The front bezel of a bench instrument stands higher than the flat cover behind it. A hood is needed to close the step.

Take the middle of the joint, on the cover's top face, as datum: x right, y rearward, z up.

- The bezel's rear edge is an arc of 313 mm radius, 30.5 mm high in the middle. At x = ±66 it is 23.5 mm high, then it falls straight to 4 mm at x = ±90. The hood must continue this line.
- The cover's top is flat out to x = ±86; beyond that its side edges are rounded at 3 mm.
- A circuit board 112 mm wide stands inside, up to z = 11.5 and, with its screws, back to y = 5.
- M3 screws come up through the cover at (±30, 18); none may show outside.
- It is wiped with 70% ethanol and belongs to a mains case, so it must be flame-retardant.
- 1,000 hoods a year.

The faceted outline has to meet its neighbour cleanly, piece after piece, so I mould it in flame-retardant ABS.

It is a hollow wedge about 180 mm wide, 48 mm deep and 30.5 mm high. The front follows the bezel's arc and corner facets, with a seam of 0.3 mm at the cover that widens to 0.7 mm at the peak. From 7 mm behind the joint the roof slopes down to 2.5 mm at the rear, so the step fades into the cover. At the front corners the foot of each side wall, from x = 87 to 89.5, stands out over the cover's edge. Over a rounded edge that leaves a wedge open below it, up to 3 mm high, and a lip on the hood to fill it would thin to under 1 mm. So I ask the cover's designer to keep its side edges square from the joint back to y = 17; the hood's foot leaves them at y = 16.6. The foot is flat to suit, and overhangs the square edge by at most 0.5 mm. The hood closes the step only on a cover with this change.

Front and underside are open, which leaves the board its room. The mould opens upward: the front edge leans back by 0.4 mm over its height, and the sides and rear lean inward too, so nothing catches.

Walls are 2.5 mm. Two bosses run down from the roof to the cover and take M3 inserts for the hidden screws. They are cored up to the wall, so that the roof does not sink above them.

CAD program (OpenSCAD, mm):

```openscad
// Crest: the hood. x and y run from the brief's datum, but z = 347 (top_z) is the cover's top face, the brief's z = 0.
// Its flat foot needs the cover's side edges square from the joint back to y = 17.

$fn = 96;

// The points, then their mirror images across the middle plane.
function sides(points) = [for (s = [1, -1], p = points) [s * p.x, p.y]];

half = 90;
top_z = 347;
peak_z = 377.5;
wall = 2.5;
seam = 0.3;
crest_radius = 313;
crest_bosses = sides([[30, 18]]);
insert_seat = 5;
eps = 0.01;

// Cuts a flat through three points, and its twin on the other side.
module facet(a, b, c, inset = 0) {
    across = cross(b - a, c - a);
    out = across * (a - [0, 0, 200]) > 0 ? 1 : -1;
    normal = out * across / norm(across);
    for (s = [0, 1])
        mirror([s, 0, 0])
            translate(a - normal * inset)
                rotate([0, acos(normal.z), atan2(normal.y, normal.x)])
                    translate([-250, -250, 0])
                        cube(500);
}

// Drafted bosses for M3 inserts, running up from the places.
module bosses(places, high) {
    for (p = places)
        translate([p.x, p.y, top_z - eps])
            cylinder(h = high + eps,
                     r1 = 3.6 - eps * tan(0.5),
                     r2 = 3.6 + high * tan(0.5));
}

// The inserts' seats, cored on up to the wall.
module cores(places, high) {
    for (p = places)
        translate([p.x, p.y, top_z]) {
            translate([0, 0, -2 * eps])
                cylinder(h = insert_seat + 2 * eps, r = 2);
            cylinder(h = high, r1 = 1.9, r2 = 1.9 - high * tan(0.7));
        }
}

// over carries the body on past its open front and underside.
module crest_body(inset = 0, over = 0) {
    difference() {
        translate([0, seam + 48, 0])
            rotate([90, 0, 0])
                linear_extrude(49)
                    intersection() {
                        translate([0, peak_z - crest_radius])
                            circle(crest_radius - inset, $fn = 720);
                        translate([-half, top_z - over])
                            square([2 * half, 40]);
                    }
        facet([0, seam, top_z], [half, seam, top_z], [0, seam + 0.4, peak_z], inset = -over);
        facet([half - 0.5, 0, top_z], [half - 0.5, 48, top_z], [half - 1, 0, 352], inset = inset);
        facet([66, 0, 370.5], [half, 0, 351], [66, 27, 364], inset = inset);
        facet([half, 10, 349], [66, 27, 364], [62, 46, top_z], inset = inset);
        facet([0, 7, peak_z], [half, 7, peak_z], [0, 48, top_z + 2.5], inset = inset);
        facet([0, 48, top_z], [half, 48, top_z], [0, 47, top_z + 10], inset = inset);
    }
}

// The hood behind the bezel's brow is a piece of its own, as it would be an undercut there
module crest() {
    difference() {
        crest_body();
        // The hollow, less the cored bosses that stand in it
        difference() {
            crest_body(wall, over = eps);
            difference() {
                bosses(crest_bosses, 30);
                cores(crest_bosses, 30);
            }
        }
    }
}

crest();
```
